- Joins three things at the end of a robot's wrist: the wrist casting, the last motor behind, and its reducer in front.
- Casting: flat end of 104 mm diameter, 86 mm bore 4 mm deep, eight M4 threads on a 94 mm circle. The screws must go in from the front.
- Motor: 60 mm square flange, 78.4 mm across its corners, level with the casting's end; 50 mm pilot, 3 mm high; four M5 screws on 70 mm, from behind.
- Reducer: 50 mm spigot, 3 mm long; 79 mm flange; eight M4 screws on 71 mm, from the front. Its face belongs 13 mm ahead of the casting's end.
- Motor and reducer must share one axis, since the shaft drives the reducer directly.
- Peak: 44 N m twist, 73 N m bending.
- Exposed to spatter. 300 yearly.

Alignment comes first. Motor pilot and reducer spigot are both 50 mm, so one straight bore centres them from either end. It is turned in the same chucking as the 85.96 mm spigot that fits the casting, and all three share an axis.

C45 steel suits the threads: M4 for the reducer and M5 for the motor run right through the 13 mm body, at angles that keep them apart.

The body is 105 mm across. Eight M4 screws on the 94 mm circle hold it to the casting, their heads sunk 5 mm outside the reducer's flange. The bending load puts 4 × 73 / (8 × 0.094) = 390 N on the worst of them.

The spigot is 3.5 mm long and hollowed to 81 mm, which lets the motor's flange lie inside it against the body. After drilling, the ring is tumbled and blackened.

CAD program (FreeCAD, mm):

```python
"""Adapter ring."""

import math
import FreeCAD as App
import Part
from FreeCAD import Vector

CLEAR = {3: 3.4, 4: 4.5, 5: 5.5, 6: 6.6, 8: 9, 10: 11, 12: 13.5}
PILOT_PLAY = 0.04
SERVO_PILOT = 50
SERVO_CIRCLE = 70


def polar(r, degrees, z=0.0):
    a = math.radians(degrees)
    return Vector(r * math.cos(a), r * math.sin(a), z)


def ring(circle, count, start=0.0, height=0.0):
    """The points of a bolt circle."""
    return [polar(circle / 2, start + 360 * k / count, height) for k in range(count)]


def holes(spots, d, high):
    return [Part.makeCylinder(d / 2, high, spot) for spot in spots]


WRIST_BORE = 86
WRIST_CIRCLE = 94


def spigot(d, play=PILOT_PLAY):
    return (d - play) / 2


def lathe_body(outside, inside):
    points = [Vector(r, 0, z) for r, z in outside + inside[::-1]]
    half = Part.Face(Part.makePolygon(points + points[:1]))
    return half.revolve(Vector(0, 0, 0), Vector(0, 0, 1), 360)


C = 0.5  # lead-in on turned pieces
ADAPTER_R = 52.5
ADAPTER_THICK = 13
J6_CIRCLE = 71
ADAPTER_OUT = [(spigot(WRIST_BORE) - C, -3.5), (spigot(WRIST_BORE), -3), (spigot(WRIST_BORE), 0), (ADAPTER_R - C, 0),
               (ADAPTER_R, C), (ADAPTER_R, ADAPTER_THICK - 1), (ADAPTER_R - 1, ADAPTER_THICK)]
ADAPTER_IN = [(40.5, -3.5), (40.5, 0), (SERVO_PILOT / 2 + C, 0), (SERVO_PILOT / 2, C),
              (SERVO_PILOT / 2, ADAPTER_THICK - C), (SERVO_PILOT / 2 + C, ADAPTER_THICK)]

# wrist screws, with their counterbores
cuts = holes(ring(WRIST_CIRCLE, 8, 22.5, -1), CLEAR[4], ADAPTER_THICK)
cuts += holes(ring(WRIST_CIRCLE, 8, 22.5, ADAPTER_THICK - 5), 7.5, 6)
# reducer screws, M4 tapped through
cuts += holes(ring(J6_CIRCLE, 8, 22.5, -1), 4, ADAPTER_THICK + 2)
# motor screws, M5 tapped through
cuts += holes(ring(SERVO_CIRCLE, 4, 45, -1), 5, ADAPTER_THICK + 2)

adapter = lathe_body(ADAPTER_OUT, ADAPTER_IN).cut(cuts)

result = adapter.removeSplitter()
Part.show(result)
```
